A mobile robot has a thin plastic bumper shell. This part stiffens its lower edge and joins it to the moving frame. 120 a year.

Datum: the shell's arc centre on the centre line, and the floor; in mm.
- Shell inside: radius 436.5, running into nearly flat flanks about 408 from the centre line, which end about 80 ahead of the datum. The blends have a radius of 36.5.
- Shell screws, M5, at height 80: straight ahead, at 15, 30 and 60° each side, and one in each flank 108 ahead.
- Frame: two legs with flat outer faces 420 from the datum, at 48° each side, reaching 41 outward and 36 inward from that line; M5 screws 28 each side of it.
- A sensor hangs below at 46° each side, radius 429.5, on two M3 screws 14 apart.
- Lifted brushes reach to radius 394, and the rim moves 15 back.
- Push: 60 N at the nose. Splash water.

All the M5 screws enter from the side, so the plate must be thick enough to take threads in its edge. At 12 mm an M5 leaves 3.5 mm above and below. The rim is laser-cut in one piece from aluminium 5052, then drilled and tapped. Cutting to the shell's inside shape means no bending and a true seat for the thin plastic.

The band is 13.5 mm wide. Its inside, at radius 423 and at 420 by the legs, keeps 16 mm from the lifted brushes even with the bumper pushed in by 15 mm. At the two legs the inside is cut as a flat at 420 mm, 86 mm long, so that each leg seats squarely with at least 2 mm to spare at each side.

Between the legs the span is 624 mm. As a straight beam with 60 N in the middle it sees 60 × 624 / 4 / 213 = 44 MPa at the middle screw's hole. A 4 mm drain opens downward from each shell-screw hole.

The model, in FreeCAD:

```python
"""Bumper rim. The origin is on the floor, 27 behind the shell's arc centre; the nose points to -y."""

from math import cos, radians, sin, tan
import FreeCAD as App
import Part
from FreeCAD import Vector

THICK = 6
SHELL_R = 440
SHELL_Y = -27
SHELL_FLAT = 412
SHELL_T = 3.5
FLANK_DRAFT = 1.5
FLANK_Y = -140
FLANK_BLEND = 40
POD_ANGLE = 48
RIM_Z, RIM_T, RIM_WIDTH, RIM_BACK, RIM_ANGLES, RIM_FLANK_Y = 74, 12, 13.5, -117, (-60, -30, -15, 0, 15, 30, 60), -135
RIM_DRAIN_D, RIM_DRAIN_IN = 4, 10
LEG_R = 420
LEG_W = 82
LEG_SCREW = 28
DROP_ANGLE = 46
DROP_R = 429.5
SIDES = (-1, 1)
UP = Vector(0, 0, 1)


def sine(angle):
    return sin(radians(angle))


def cosine(angle):
    return cos(radians(angle))


def slope(angle):
    return tan(radians(angle))


def outward(angle):
    """The direction away from the shell's arc centre."""
    return Vector(sine(angle), -cosine(angle), 0)


def on_shell(radius, angle, z, side=0):
    """A point around the shell's arc centre, shifted sideways by side."""
    return Vector(0, SHELL_Y, z) + outward(angle) * radius + Vector(cosine(angle), sine(angle), 0) * side


def bores(part, d, depth, places):
    """The part with holes, each from a point along a direction."""
    return part.cut([Part.makeCylinder(d / 2, depth, point, way) for point, way in places])


def flank_plan(inset, back):
    """What lies between the bumper's two flat flanks, as high as the rim."""
    x = lambda y: SHELL_FLAT - inset + (y - FLANK_Y) * slope(FLANK_DRAFT)
    corners = [(-x(-500), -500), (x(-500), -500), (x(back), back), (-x(back), back)]
    points = [Vector(*c, RIM_Z) for c in corners]
    return Part.Face(Part.makePolygon(points + points[:1])).extrude(Vector(0, 0, RIM_T))


RIM_SCREWS = [(on_shell(SHELL_R, a, RIM_Z + RIM_T / 2), outward(a) * -1) for a in RIM_ANGLES]
RIM_SCREWS += [(Vector(s * (SHELL_FLAT + (RIM_FLANK_Y - FLANK_Y) * slope(FLANK_DRAFT)), RIM_FLANK_Y, RIM_Z + RIM_T / 2), Vector(-s * cosine(FLANK_DRAFT), sine(FLANK_DRAFT), 0)) for s in SIDES]
LEG_SCREWS = [(on_shell(LEG_R - THICK, s * POD_ANGLE, RIM_Z + RIM_T / 2, t * LEG_SCREW), outward(s * POD_ANGLE)) for s in SIDES for t in SIDES]
DROP_SCREWS = (-7, 7)

centre = Vector(0, SHELL_Y, RIM_Z)

room = Part.makeCylinder(SHELL_R - SHELL_T - RIM_WIDTH, RIM_T, centre)
room = room.common(flank_plan(SHELL_T + RIM_WIDTH, 0))
flat = Part.makeBox(LEG_W + 4, 10, RIM_T, Vector(-(LEG_W + 4) / 2, SHELL_Y - LEG_R - 10, RIM_Z))
room = room.cut([flat.rotated(centre, UP, s * POD_ANGLE) for s in SIDES])  # flats for the frame's legs

rim = Part.makeCylinder(SHELL_R - SHELL_T, RIM_T, centre)
rim = rim.common(flank_plan(SHELL_T, RIM_BACK))
corners = [
    e for e in rim.Edges
    if abs(e.CenterOfMass.z - RIM_Z - RIM_T / 2) < 0.1
    and e.CenterOfMass.y < RIM_BACK - 1
    and abs(e.CenterOfMass.x) > SHELL_FLAT - 10
]
rim = rim.makeFillet(FLANK_BLEND - SHELL_T, corners)
rim = rim.cut(room)

rim = bores(rim, 5, 24, RIM_SCREWS + LEG_SCREWS)
drains = [point + way * RIM_DRAIN_IN for point, way in RIM_SCREWS]
rim = bores(rim, RIM_DRAIN_D, RIM_T / 2, [(Vector(p.x, p.y, RIM_Z), UP) for p in drains])  # drains under the screws
rim = bores(rim, 3, RIM_T, [(on_shell(DROP_R, s * DROP_ANGLE, RIM_Z, x), UP) for s in SIDES for x in DROP_SCREWS])

result = rim
Part.show(result)
```
